The tail of a small tunnel aircraft rises and falls 30° each way on a crosswise pin, and this part joins that pin to the tube that rolls the tail. With the pin's centre as datum, a 4 mm tube comes in from the front along the roll axis and ends 7.5 mm ahead, a fixed bearing's rear face stands 13.5 mm ahead, and the moving block on the pin is 4 mm wide with a rounded end of 2.6 mm radius; the pin measures 2 x 8 mm. With the tail turned sideways, 0.8 N of air load twists the part by 32 N mm about the roll axis, and two are needed a year.

The part must turn 32 N mm of twist into a pair of forces on a short pin, in very little length. I print it in PA12 powder and drill it to size, since both eyes must be in line.

- Two cheeks, each 1.8 mm thick, stand 4.4 mm apart, so the 4 mm block has 0.2 mm on each side. The whole is 8 mm wide, the length of the pin.
- The twist puts 32 / 6.2 = 5.2 N on each cheek. At the slot's floor, 4.5 mm ahead of the pin, that is 5.2 × 4.5 / 8.1 = 2.9 MPa.
- The slot's floor also leaves 1.9 mm ahead of the block's round end, so it turns freely.
- The tube is glued 5.8 mm deep into a socket of 6.4 mm outside diameter. The socket ends 0.2 mm short of the bearing, so fork and bearing together stop the tube from moving forward.

The part in FreeCAD (millimetres):

```python
"""Tail fork."""

import FreeCAD as App
import Part
from FreeCAD import Vector

PLAY = 0.2
DRAWN_UNDER = 0.01
CROSS_BORE, TUBE_BORE = [d - DRAWN_UNDER for d in (2.05, 4.1)]
CROSS_Y = -162
CROSS_W = 4
CROSS_R = 2.6
FORK_W = 8
TUBE_D, TUBE_FRONT, TUBE_L, BEARING_Y, BEARING_W = 4, -139.5, 15, -147, 3


def block(x, y, z):
    """A box between two values on each axis."""
    return Part.makeBox(x[1] - x[0], y[1] - y[0], z[1] - z[0], Vector(x[0], y[0], z[0]))


def bar(start, end, d):
    """A round bar or bore between two points."""
    run = Vector(*end) - Vector(*start)
    return Part.makeCylinder(d / 2, run.Length, Vector(*start), run)


def bore(shape, start, end, d, lead=0.3):
    """A bore with a lead-in at its mouth."""
    run = Vector(*end) - Vector(*start)
    cone = Part.makeCone(d / 2 + lead, d / 2, lead, Vector(*start), run)
    return shape.cut(bar(start, end, d)).cut(cone)


mouth = BEARING_Y - BEARING_W / 2 - PLAY - CROSS_Y
fork = bar((-FORK_W / 2, 0, 0), (FORK_W / 2, 0, 0), 2 * CROSS_R)
fork = fork.fuse(block((-FORK_W / 2, FORK_W / 2), (0, 7), (-CROSS_R, CROSS_R))).removeSplitter()
fork = fork.fuse(bar((0, 5, 0), (0, mouth, 0), TUBE_D + 2.4)).removeSplitter()
fork = fork.cut(block((-CROSS_W / 2 - PLAY, CROSS_W / 2 + PLAY), (-4, 4.5), (-4, 4)))
fork = bore(fork, (0, mouth, 0), (0, TUBE_FRONT - TUBE_L - CROSS_Y, 0), TUBE_BORE)
fork = bore(fork, (-FORK_W / 2, 0, 0), (FORK_W / 2, 0, 0), CROSS_BORE, 0.2)

result = fork.removeSplitter()
Part.show(result)
```
